This is the base of an indoor tug's welded frame; 100 are needed a year. Measured from the tug's middle, with the nose toward -y, it fits between side plates at x = ±210 and meets a rear member at y = 210. A 28 kg battery stands on it, in a tray held by M8 screws at (0, -44) and (0, 156). Ahead of y = -190 it carries the pivot of a caster beam, on two lugs 128 mm wide at y = -252 and -328, and the nose's M8 screws at (±55, -362).

The casters sweep circles of 89 mm radius about (±185, -290), at the floor's own height. They push up with as much as 1.5 kN under braking, at most 140 mm ahead of y = -190. The tyres need weight for grip, so mass down here is welcome. Water that gets in must drain.

The casters leave a strip in the middle, so the plate narrows to a tongue 150 mm wide, about 21 mm clear of their sweep. The wide part ends at y = -190, 11 mm behind it. The tongue runs on to y = -378, past the nose's screws.

It is 25 mm mild steel, laser cut. Strength doesn't ask for that: 1.5 kN at 140 mm gives 210 N m, and a section of 150 x 25²/6 = 15,600 mm³ sees 13 MPa. The thickness buys weight, about 38 kg at the lowest place in the tug, and lets the M8 threads be 16 mm deep and blind, so that nothing opens underneath.

The plate is 0.2 mm short of each side plate, for fit-up before welding. The tongue's corners have a 14 mm radius, inside and out. Four 10 mm drains stand near the corners of the wide part, countersunk from below.

The model, in build123d:

```python
"""Floor. Carries the battery, closes the drives' bays from below, and reaches forward as the tongue that holds the caster beam."""

import math
from build123d import *

PITCH = {3: 0.5, 4: 0.7, 5: 0.8, 6: 1, 8: 1.25, 10: 1.5, 12: 1.75}
FIT_UP = 0.2
LEAD_IN = 1
EDGE_BREAK = 0.3  # brushed onto the cut edges of what a hand meets
PLATE = 12
HEAVY = 25
FRAME_FRONT = -190
FRAME_REAR = 210
FRAME_X = 210
SIDE_X = FRAME_X + PLATE
TONGUE_X = 75
TONGUE_Y = -378
OUTRIGGER = (76, 50, PLATE)
OUTRIGGER_Y = FRAME_FRONT + OUTRIGGER[1] / 2
OUTRIGGER_HOLE = 62
DRAINS, DRAIN_D = ((190, -160), (190, 190)), 10
BATTERY_Y = 56
BATTERY_SCREWS = (-100, 100)
NOSE_SPACERS = ((55, -362), (SIDE_X + OUTRIGGER_HOLE, OUTRIGGER_Y))
DOWN = (Align.CENTER, Align.CENTER, Align.MAX)
CUT = Mode.SUBTRACT
X, Y, Z = Vector(1, 0, 0), Vector(0, 1, 0), Vector(0, 0, 1)


def tan(a):
    return math.tan(math.radians(a))


def at(point, way=Z, across=None):
    """A place whose z points that way."""
    return Location(Plane(point, x_dir=across or (Y if abs(Vector(way).X) > 0.9 else X), z_dir=way))


def both(points):
    """Points of the left half and their mirror images, as one run."""
    return [*points, *[(-x, y) for x, y in points[::-1]]]


def corners(sketch, *points):
    return [sketch.vertices().sort_by_distance((*p, 0))[0] for p in points]


def led_in(d, places):
    """Through holes with a lead-in at each place."""
    with Locations(*places):
        CounterSinkHole(d / 2, (d + LEAD_IN) / 2, counter_sink_angle=90)


def tapped(size, depth, places):
    """Blind tapped holes down from each place, drilled three pitches deeper."""
    core, deep = (size - PITCH[size]) / 2, depth + 3 * PITCH[size]
    with Locations(*places):
        Cylinder(size / 2, depth, align=DOWN, mode=CUT)
        Cylinder(core, deep, align=DOWN, mode=CUT)
        with Locations((0, 0, -deep)):
            Cone(0, core, core / tan(59), align=DOWN, mode=CUT)


def break_edges(piece, size, shortest=26):
    """Breaks a sheet's outline on both faces; a size of 0 leaves the blank as it is cut. Screw holes and reliefs are brushed too, but drawn square"""
    normals = {}
    for face in piece.faces():
        for edge in face.outer_wire().edges().filter_by(lambda e: e.length > shortest):
            normals.setdefault(edge, []).append(face.normal_at(edge @ 0.5))
    if size:
        chamfer([edge for edge, n in normals.items() if len(n) == 2 and abs(n[0].dot(n[1])) < 0.1], size)


FLOOR_TAPS = both(NOSE_SPACERS[:1]) + [(0, BATTERY_Y + y) for y in BATTERY_SCREWS]
edge = EDGE_BREAK

line = [(TONGUE_X, TONGUE_Y), (TONGUE_X, FRAME_FRONT), (FRAME_X - FIT_UP, FRAME_FRONT), (FRAME_X - FIT_UP, FRAME_REAR)]
with BuildPart() as floor:
    with BuildSketch() as plan:
        Polygon(*both(line), align=None)
        fillet(corners(plan, *both(line[:2])), 14)
    extrude(amount=HEAVY)
    break_edges(floor, edge, shortest=0)  # its upright corners too
    tapped(8, 16, [(*p, HEAVY) for p in FLOOR_TAPS])
    led_in(DRAIN_D, [at((*p, 0), -Z) for p in both(DRAINS)])

result = floor.part
```
